Design the insulating body of a disc insulator for foggy, salty lines; 300,000 a year. It separates a metal cap above from a steel pin below, both cemented on, while 120 kN pulls them apart.

Heights are from the end of the pin's ball.
- Pin: 30 mm across at its buried end, which tops out at 104.7 under a 3 mm cushion. Its cement starts at 52.
- Cap: bore 82 mm at its mouth, at 63; bore roof at 128.7.
- Cement needs at least 2 mm everywhere at nominal size; it also takes up the 3% scatter of fired sizes.
- Unit below: its cap top is 63 mm across, at 21. Its lock pulls out to radius 65.5 at about −6. Units part by tilting 12 degrees or more.

Creepage must be at least 450 mm and puncture voltage at least 120 kV. Diameter may not exceed 310 mm.

Porcelain bears compression far better than tension, so the head is a closed cup, squeezed between pin and cap. It is alumina porcelain, formed from plastic clay under a rotating tool, turned, glazed and fired.

The pin hole is 40 mm across, which leaves 5 mm of cement round the pin's end. The head is 76 mm, which leaves 3 mm at the cap's mouth. Wall and roof are then 18 mm: 6.7 kV/mm at 120 kV. Sanded bands on both faces key the cement, and each ends where its corner rounding starts.

A flat disc of 310 mm would give only about 250 mm of creepage. So a 280 mm shed carries a deep skirt and three ribs, for over 480 mm. At the height of the pulled lock, the middle rib's inner face is at radius 70.5 and clears it by 5 mm. The inner ring stays short and ends about level with the top of the cap below. Rib sides taper 2.5 degrees to release the tool, and the tips and the grooves outside them are fully round.

The part in FreeCAD (millimetres):

```python
"""Shell."""

import FreeCAD as App
import Part
from FreeCAD import Vector
from math import radians, sin, tan

SPACING = 146
SHELL_D, SKIRT_T, SKIRT_Z = 280, 12, -29.5
SHOULDER_Z, SHOULDER_R = 25, 22
SHED_Z, DOME_D, DOME_Z, DOME_R = 60.5, 200, 48, 150
RIB_DRAFT = 2.5
RIBS = [(207, 8, -26.5, 17), (149, 7.5, -9, 27), (107, 7.5, 20.5, 30)]  # diameter, tip width, tip height, floor of the groove outside it
SHELF_Z, SHELF_R, MOUTH_D, MOUTH_Z, MOUTH_R = 31.5, 6, 76, 45, 12
HOLE_D, HOLE_R, HEAD_WALL, HEAD_R, HEAD_ROOT_R = 40, 7, 18, 17, 4
GRIT_H, GRIT_PITCH = 0.8, 4
BALL_H = 12.8
CEMENT_T, CEMENT_Z = 3, 52
FLOOR_T = 7.5
RIM_Z = 63
ROOM_H = 22.6
HOLE_RAD = HOLE_D / 2
HEAD_RAD = HOLE_RAD + HEAD_WALL
FLOOR_Z = SPACING + BALL_H - ROOM_H
BORE_TOP = FLOOR_Z - FLOOR_T
HEAD_TOP = BORE_TOP - CEMENT_T
HOLE_TOP = HEAD_TOP - HEAD_WALL


def outline(*corners):
    """A face through the corners (x, z) or (x, z, fillet radius)."""
    points = [Vector(corner[0], 0, corner[1]) for corner in corners]
    arcs, ends = [], []
    for i, corner in enumerate(corners):
        point = points[i]
        if len(corner) < 3:
            arcs.append(None)
            ends.append((point, point))
            continue
        radius = corner[2]
        back = (points[i - 1] - point).normalize()
        ahead = (points[(i + 1) % len(points)] - point).normalize()
        half = back.getAngle(ahead) / 2
        reach = radius / tan(half)
        start, end = point + back * reach, point + ahead * reach
        middle = point + (back + ahead).normalize() * (radius / sin(half) - radius)
        arcs.append(Part.Arc(start, middle, end).toShape())
        ends.append((start, end))
    edges = []
    for i, arc in enumerate(arcs):
        edges.append(Part.LineSegment(ends[i - 1][1], ends[i][0]).toShape())
        if arc:
            edges.append(arc)
    return Part.Face(Part.Wire(edges))


def underside():
    """Corners of the skirt, the grooves and the ribs, from the rim inward."""
    slope = tan(radians(RIB_DRAFT))
    edge, edge_z = SHELL_D / 2 - SKIRT_T, SKIRT_Z
    corners = [(SHELL_D / 2, SKIRT_Z, SKIRT_T / 2), (edge, SKIRT_Z, SKIRT_T / 2)]
    for diameter, width, tip_z, floor_z in RIBS:
        outer = edge - (floor_z - edge_z) * slope
        inner = (diameter + width) / 2 + (floor_z - tip_z) * slope
        root = (outer - inner) / 2
        edge, edge_z = (diameter - width) / 2, tip_z
        corners += [(outer, floor_z, root), (inner, floor_z, root), (edge + width, tip_z, width / 2), (edge, tip_z, width / 2)]
    return corners + [(edge - (SHELF_Z - edge_z) * slope, SHELF_Z, SHELF_R)]


def grit(radius, tip, low, high):
    """Corners of a sanded band, from the top down."""
    corners = []
    for k in range(int((high - low) / GRIT_PITCH)):
        z = high - (k + 0.5) * GRIT_PITCH
        corners += [(radius, z + GRIT_H), (tip, z), (radius, z - GRIT_H)]
    return corners


def make_shell():
    # Sanded bands key the cement to the head and the pin hole; each ends at its corner.
    head_grit = grit(HEAD_RAD, HEAD_RAD + GRIT_H, RIM_Z, HEAD_TOP - HEAD_R)
    hole_grit = grit(HOLE_RAD, HOLE_RAD - GRIT_H, CEMENT_Z, HOLE_TOP - HOLE_R)
    head = [(0, HEAD_TOP), (HEAD_RAD, HEAD_TOP, HEAD_R), *head_grit, (HEAD_RAD, SHED_Z, HEAD_ROOT_R)]
    shed = [(DOME_D / 2, DOME_Z, DOME_R), (SHELL_D / 2, SHOULDER_Z, SHOULDER_R)]
    pin_hole = [(MOUTH_D / 2, SHELF_Z, MOUTH_R), (HOLE_RAD, MOUTH_Z, MOUTH_R), *reversed(hole_grit), (HOLE_RAD, HOLE_TOP, HOLE_R), (0, HOLE_TOP)]
    profile = outline(*head, *shed, *underside(), *pin_hole)
    return profile.revolve(Vector(0, 0, 0), Vector(0, 0, 1), 360)


result = make_shell()
Part.show(result)
```
